- Middle section of an empty, upright display shape seen from a quay; white, smooth outside.
- Datum: the shape's axis and the lower joint.
- Below: a shell about 180 mm in outside diameter at the joint. Its lip rises 10 mm inside this part and lies 4.2 mm within the outer skin.
- Above, at 205 mm: a nose shell 140 mm in outside diameter with a 4 mm wall. It has no locating feature and must be centred by this part.
- The flank runs in one fair curve through all three.
- Four wing roots lie against the lowest 50 mm or so of the flank.
- Load: the nose's weight and the boat's motion.
- 10 a year.

This is a light, empty shell with a curved flank, needed ten times a year. Nylon powder printing makes it without tooling, in white PA12. At about 180 mm across and 215 mm tall it fits an ordinary powder bed.

The wall is 4 mm. At the bottom the plain bore slips over the lower shell's lip with 0.2 mm left for glue, so that joint needs no extra feature.

The top has to centre the nose. There the wall thickens inward to 8 mm over the last 10 mm, and its inner half carries on upward as a lip 10 mm high. The lip's outer face lies 4.2 mm inside the skin, which leaves the same 0.2 mm under the nose's wall.

The flank is smooth, with no ribs or holes, so the wing roots lie against it and the curve runs on across both joints.

The model, in build123d:

```python
"""Drone body.

The shape's axis is z. Heights are the boat's: the lower joint is at z = 985, and the part starts a glue line above it.
"""

from functools import cache
from build123d import *

BOND = 0.2
FLOOR = 690
DRONE_WALL = 4
DRONE = ((FLOOR + 8, 40), (735, 62), (800, 88), (900, 95), (1050, 83), (1190, 70), (1260, 55), (1308, 32), (1328, 0))  # z, radius
DRONE_SPLITS = (985, DRONE[5][0])


def slab(z0, z1, x0=-1000, x1=1000, y0=-3200, y1=3200):
    return Solid.make_box(x1 - x0, y1 - y0, z1 - z0, Plane(origin=(x0, y0, z0)))


def mirrored(run):
    return tuple((-x, y) for x, y in run[::-1])


@cache
def drone_skin(off):
    """The solid inside the drone's skin, off outside it."""
    (foot, r0), (tip, _) = DRONE[0], DRONE[-1]
    with BuildPart() as body:
        with BuildSketch(Plane.XZ):
            with BuildLine():
                flank = [*((r + off, z) for z, r in DRONE[:-2]), (DRONE[-2][1] + 0.8 * off, DRONE[-2][0] + 0.6 * off)]
                Spline(*flank, (0, tip + off), *mirrored(flank))
                Line((-r0 - off, foot), (r0 + off, foot))
            make_face()
            split(bisect_by=Plane.YZ)
        revolve(axis=Axis.Z)
    return body.part


low = DRONE_SPLITS[0] + BOND
high = DRONE_SPLITS[1]

with BuildPart() as shell:
    add(drone_skin(0))
    add(slab(low, high), mode=Mode.INTERSECT)
    if high < DRONE[-1][0]:
        add(drone_skin(-DRONE_WALL - BOND) & slab(high - 1, high + 10))
        add(drone_skin(-DRONE_WALL) & slab(low - 1, high - 10), mode=Mode.SUBTRACT)
        add(drone_skin(-2 * DRONE_WALL), mode=Mode.SUBTRACT)
    else:
        add(drone_skin(-DRONE_WALL), mode=Mode.SUBTRACT)

result = shell.part
```
